A servo gripper closes both jaws together. This crank copies the driven crank's motion in mirror image and carries the left jaw.

Requirements, from its own pivot axis:

- Turns on a fixed 4.94 mm pin; 3.7 mm between the seat under it and the screw head above it.
- The left jaw's pin, with the same diameter and height, is 26.9 mm away. It lies 21.4° inward of straight ahead when shut and swings 75.3° outward.
- Meshes with a gear 30 mm to the right, level within 0.6 mm: module 0.6, 50 teeth to the circle, 20° pressure angle, flanks 0.5° wider towards the top. That gear's toothed half starts with a gap centred on its straight edge, 18.4° inward of the line from its axis to its own jaw pin.
- Must turn freely, with some backlash left under a paint film of 0.02 mm.
- Worst load, with only the left jaw blocked: 72 N at the teeth, 264 N at the jaw pin.
- Indoor use, greased; 10,000 a year.

72 N on module 0.6 teeth 3.5 mm wide gives about 84 MPa before any notch effect, and 108 MPa at the least overlap of 2.7 mm, too much for common moulded plastics. Zinc alloy yields near 220 MPa and die casts the teeth to shape, so gear and arm are one casting.

Its 3.5 mm thickness leaves 0.2 mm of end play under the screw heads. Both bores are reamed to 5.0 mm, for 0.06 mm of running play, and run directly on the pins. Bores and pins are masked from paint: a film in the bore alone would take 0.04 mm of that play.

Half the rim carries teeth, enough for the 75.3° swing. To match the other gear, a tooth must be centred on the straight edge. I move that edge 0.25 mm past the axis so that the tooth keeps its tip. The draft makes this gear widest at its underside, so its flanks lie flat on those of its partner. The pair has 0.22 mm of backlash as cast, about 0.14 mm once four flanks are painted.

The part in CadQuery (millimetres):

```python
"""Idler crank."""

from math import acos, cos, degrees, radians, sin, tan
import cadquery as cq

FINE_DRAFT = 0.5  # degrees, on the crank's outer walls and teeth
LEAD_IN = 0.3  # chamfer of the bores
MODULE = 0.6
TEETH = 50  # on the full circle
PRESSURE_ANGLE = 20
BACKLASH = 0.22  # of the pair, even over the whole face; 0.14 is left after paint
PITCH_R = MODULE * TEETH / 2
TIP_R = PITCH_R + MODULE
ROOT_R = PITCH_R - 1.25 * MODULE
FORM_R = PITCH_R - 0.85 * MODULE  # where the flank meets the round root
WEB_R = ROOT_R - 1.25 * MODULE
SECTOR_ANGLE = 45  # of the straight edge, from the first leg
SECTOR_LAND = 0.25  # the idler's straight edge stands this far past the axis, so that its end teeth keep their tips
DISC_D = 16.0
GEAR_X = PITCH_R
ELBOW = 12.0  # first leg of the arm
ELBOW_ANGLE = 45
FOREARM = 17.0  # second leg
ARM = 3.5
ARM_WIDTH = 6.7
ARM_EDGE = 0.3
ARM_CORNER = 0.4
CRANK_EYE_D = 8.5
BORE_D = 5.0  # reamed H7
PIN = (-FOREARM * sin(radians(ELBOW_ANGLE)), ELBOW + FOREARM * cos(radians(ELBOW_ANGLE)))
LEAN = ARM * tan(radians(FINE_DRAFT))  # how far the walls lean in over the full height


def bore(d, bottom, top, mouth):
    """A through hole with a chamfer at both mouths."""
    step = (mouth - d) / 2
    return (
        cq.Workplane("XZ")
        .polyline([(0, bottom), (mouth / 2, bottom), (d / 2, bottom + step), (d / 2, top - step), (mouth / 2, top), (0, top)])
        .close()
        .revolve(360, (0, 0), (0, 1))
    )


def polar(radius, angle):
    return radius * cos(radians(angle)), radius * sin(radians(angle))


def bent_bar():
    """Corners of the arm's two legs, from the pivot axis to the jaw pin."""
    half = ARM_WIDTH / 2
    mitre = half * tan(radians(ELBOW_ANGLE / 2))
    dx, dy = polar(half, ELBOW_ANGLE)
    return [
        (half, 0),
        (half, ELBOW + mitre),
        (PIN[0] + dx, PIN[1] + dy),
        (PIN[0] - dx, PIN[1] - dy),
        (-half, ELBOW - mitre),
        (-half, 0),
        (half, 0),
    ]


def around(tool, start=0):
    """The tool repeated at every pitch of the wheel."""
    return tool.newObject(
        [
            tool.val().rotate(cq.Vector(0, 0, 0), cq.Vector(0, 0, 1), start + k * 360 / TEETH)
            for k in range(TEETH)
        ]
    )


def gear_wheel(first_tooth):
    """A whole involute wheel with round roots, widest at z = 0; one tooth points along first_tooth (degrees)."""
    base_r = PITCH_R * cos(radians(PRESSURE_ANGLE))

    def involute(r):
        return degrees(tan(acos(base_r / r)) - acos(base_r / r))

    # The tooth gap is drawn on the top face, where it is widest
    thinning = BACKLASH / 2 + LEAN / cos(radians(PRESSURE_ANGLE))

    def half_gap(r):
        return 90 / TEETH + degrees(thinning / 2 / PITCH_R) + involute(r) - involute(PITCH_R)

    form_r = FORM_R - LEAN * sin(radians(PRESSURE_ANGLE))
    flank = [TIP_R + MODULE / 3, PITCH_R, form_r]
    fall = [polar(r, -half_gap(r)) for r in flank]
    rise = [polar(r, half_gap(r)) for r in reversed(flank)]
    gap = (
        cq.Workplane("XY", origin=(0, 0, ARM))
        .moveTo(*fall[0])
        .threePointArc(fall[1], fall[2])
        .threePointArc((ROOT_R - LEAN, 0), rise[0])
        .threePointArc(rise[1], rise[2])
        .close()
        .extrude(-ARM, taper=FINE_DRAFT)
    )

    # Flat, leaning tooth tips
    tip = (
        cq.Workplane("XZ")
        .polyline([(TIP_R, 0), (TIP_R + MODULE, 0), (TIP_R + MODULE, ARM), (TIP_R - LEAN, ARM)])
        .close()
        .extrude(MODULE, both=True)
    )

    return (
        cq.Workplane("XY")
        .circle(TIP_R + MODULE / 6)
        .extrude(ARM)
        .cut(around(gap))
        .cut(around(tip, 180 / TEETH))
        .rotate((0, 0, 0), (0, 0, 1), first_tooth + 180 / TEETH)
    )


# Web, disc and arm
plan = (
    cq.Sketch()
    .circle(WEB_R)
    .push([polar(GEAR_X + SECTOR_LAND, 90 - SECTOR_ANGLE)])
    .rect(4 * GEAR_X, 2 * GEAR_X, angle=-SECTOR_ANGLE, mode="s")
    .reset()
    .push([cq.Location(cq.Vector(0, 0, 0), cq.Vector(0, 0, 1), 90)])
    .circle(DISC_D / 2)
    .reset()
    .polygon(bent_bar())
    .push([PIN])
    .circle(CRANK_EYE_D / 2)
    .reset()
    .clean()
    .vertices()
    .fillet(ARM_CORNER)
    .reset()
)
web = (
    cq.Workplane("XY")
    .placeSketch(plan)
    .extrude(ARM, taper=FINE_DRAFT)
    .faces(">Z")
    .edges()
    .fillet(ARM_EDGE)
)

# Toothed rim
far_side = (
    cq.Workplane("YZ")
    .polyline([(SECTOR_LAND, 0), (2 * GEAR_X, 0), (2 * GEAR_X, ARM), (SECTOR_LAND - LEAN, ARM)])
    .close()
    .extrude(2 * GEAR_X, both=True)
    .rotate((0, 0, 0), (0, 0, 1), -SECTOR_ANGLE)
)
rim_r = WEB_R - 2 * ARM_CORNER
rim = (
    gear_wheel(90 + SECTOR_ANGLE)
    .cut(cq.Workplane(obj=cq.Solid.makeCone(rim_r, rim_r + LEAN, ARM)))
    .cut(far_side)
)

eye = bore(BORE_D, 0, ARM, BORE_D + 2 * LEAD_IN)
crank = web.union(rim).cut(eye.translate((*PIN, 0))).mirror("YZ").cut(eye)

result = crank
```
